The air bag of an inflatable arm ends in a round tip. This part closes the bag there.

- It joins a film tube of 146.0 mm outer diameter, airtight, over at least 10 mm of the tube's length.
- Outside it lies a cloth half ball with a bore of 147.9 mm, centred on the end of the film tube. The cloth carries the thrust on the tip, up to 4 kN.
- Pressure is 200 kPa, with a relief valve at 230.
- It must settle into the cloth without creases that could chafe through.
- The arm has one, so 20 are needed a year, and there is little money for tools.

The film can't carry the tip by itself: 0.23 x 73 / (2 x 0.3) = 28 MPa would stretch it far out of shape. It has to lie on the cloth, so its shape follows the cloth's half ball.

It is weldable polyurethane film, 0.3 mm thick once it is shaped over a half ball. Dome and skirt, with 8 mm for trimming, have 2.55 times the area of the flat disc that they are drawn from, so film of 0.3 mm would end at 0.12 mm on average. It is drawn warm from 0.8 mm sheet instead, which ends at 0.31 mm on average. The skirt thins most, so the first piece must be measured there before it is welded; if it is much under 0.3 mm, the sheet must be thicker. Flat gores would also make a dome, but each would add a seam that can leak and a ridge that can chafe. One piece leaves only the ring weld at the edge.

The outside diameter is 146.7 mm. Under air it grows 0.8% to meet the cloth at 147.9 mm, so it fills the cloth without spare film to crease.

A straight skirt of 12 mm runs on from the half ball. Its bore of 146.1 mm slips over the film tube and gives the weld its overlap. The form is a single half ball of 146.1 mm that runs on straight for 20 mm, for the skirt and its trimming; it is cheap enough for 20 pieces a year.

CAD program (FreeCAD, mm):

```python
"""Bladder cap."""

import FreeCAD as App
import Part
from FreeCAD import Vector

TUBE_R = 75
CLOTH = 0.5
FILM = 0.3  # plain polyurethane film without a scrim: it stretches 0.8% to lie on the cloth half ball, which bears nearly all of the air's load
PLY_GAP = 0.05
JOINT_R = TUBE_R - CLOTH - PLY_GAP  # outer radii of the plies at the arm's joints, from the outside in; at the tip the cuff's place is empty
CUFF_R = JOINT_R - CLOTH - PLY_GAP
BELLOWS_R = CUFF_R - CLOTH - PLY_GAP
LAP = 12
radius = BELLOWS_R
thickness = FILM

domes = []
for r in (radius, radius - thickness):
    half_ball = Part.makeSphere(r, Vector(0, 0, 0), Vector(0, 0, 1), 0, 90, 360)
    skirt = Part.makeCylinder(r, LAP, Vector(0, 0, -LAP))
    domes.append(half_ball.fuse(skirt).removeSplitter())

outer, inner = domes
result = outer.cut(inner).removeSplitter()
Part.show(result)
```
